- The part is drawn up by a screw and squeezes a wire against a fixed bar, in a terminal 6.2 mm wide.
- Heights are from the bar's underside, along the screw.
- Bar: 2.9 mm wide, 1.2 mm thick, lying inside it along the wire.
- Screw: M3 × 0.5, tip on the bar's top, underside of head at 8.6 mm. It turns but does not advance.
- Wire: 0.5 to 4 mm², gauge 3.6 mm high × 3.1 mm wide. It enters through a throat from 0 to −3.7 mm. No wire may slip beneath the part when it is raised.
- Pocket: 5.2 mm along the wire, 4.8 mm across, from −5.6 to 8.3 mm. The outermost 1.1 mm along the wire is open down to −8.0 mm.
- Load: 0.8 N·m on the screw, about 1,800 N of pull.
- Indoor air, −40 to 70 °C.
- Yearly need: 400,000.

The gauge needs 3.1 mm inside a 4.8 mm pocket, so the side walls can be only 0.7 mm thick. Folded from 0.7 mm strip, the floor would be as thin, and even a doubled roof would hold under three threads.

Metal injection moulding lets each wall have its own thickness. The roof is 2.5 mm, for five threads, and the floor 1.8 mm. At 1,800 N the floor sees 1,800 × 3.85 / 4 / 2.7 ≈ 640 MPa. 42CrMo4 hardened to 34 HRC yields near 900 MPa. The thread is drilled and tapped, and the part zinc plated.

The window is 3.15 mm wide and 5.2 mm high: 3.7 mm for the wire, 1.2 mm for the bar and 0.3 mm of play. The outside is 5.0 × 4.55 mm, so a twisting screw turns it against the pocket's end walls.

A 0.7 mm skirt hangs 2.2 mm below the front. With the cage fully raised it still covers the throat. Small chamfers lead the cage into its pocket.

The part in OpenSCAD (millimetres):

```openscad
// Clamp cage.

$fn = 96;

DRAFT = 0.5;
EDGE_R = 0.3;
CLEAR = 0.3;
THREAD = 3.0;
BAR_T = 1.2;
CAGE_L = 5.0;
CAGE_W = 4.55;
CAGE_WALL = 0.7;
CAGE_FLOOR = 1.8;
CAGE_ROOF = 2.5;
CAGE_R = 0.2;
TRAVEL = 3.7;
WINDOW_H = TRAVEL + BAR_T + CLEAR;
CAGE_H = CAGE_FLOOR + WINDOW_H + CAGE_ROOF;
SKIRT_T = 0.7;
SKIRT_H = TRAVEL - CAGE_FLOOR + CLEAR;  // it shuts the throat under the risen cage

FRONT = -CAGE_L / 2;
BACK = CAGE_L / 2;
STEP = FRONT + SKIRT_T;  // back of the skirt, where the draft starts
eps = 0.01;

// How far a drafted wall has moved at the height z
function drafted(z) = (z - STEP) * tan(DRAFT);

// Block of width w from y0 to y1 with corners of radius r;
// profile lists the corner's [radius, z] from front to back
module rounded_block(w, y0, y1, r, profile) {
    last = profile[len(profile) - 1];
    hull()
        for (x = [-w / 2 + r, w / 2 - r], y = [y0 + r, y1 - r])
            translate([x, y, 0])
                rotate_extrude()
                    polygon(concat([[0, profile[0][1]]], profile, [[0, last[1]]]));
}

module window(profile) {
    rounded_block(CAGE_W - 2 * CAGE_WALL, CAGE_FLOOR, CAGE_FLOOR + WINDOW_H, CAGE_R, profile);
}

// A closed frame with a skirt under its front: Y up the screw, Z in along the wire.
// Y = 0 is the floor's underside, 5.5 mm below the bar's underside when the cage is fully down
module cage_blank() {
    // One solid piece: strip folded to this width has under three threads and too weak a floor
    difference() {
        // Lead-ins for the pocket at both ends
        union() {
            rounded_block(CAGE_W, -SKIRT_H, CAGE_H, EDGE_R, [
                [EDGE_R - CAGE_R, FRONT],
                [EDGE_R, FRONT + CAGE_R],
                [EDGE_R, STEP]
            ]);
            rounded_block(CAGE_W, 0, CAGE_H, EDGE_R, [
                [EDGE_R, STEP - eps],
                [EDGE_R, STEP],
                [EDGE_R - drafted(BACK - CAGE_R), BACK - CAGE_R],
                [EDGE_R - drafted(BACK) - CAGE_R, BACK]
            ]);
        }
        window([[CAGE_R, FRONT - eps], [CAGE_R, STEP + eps]]);
        window([[CAGE_R, STEP], [CAGE_R + drafted(BACK + eps), BACK + eps]]);
    }
}

difference() {
    cage_blank();
    translate([0, CAGE_H + eps, 0])
        rotate([90, 0, 0])
            cylinder(h = CAGE_ROOF + BAR_T + eps, r = THREAD / 2);
}
```
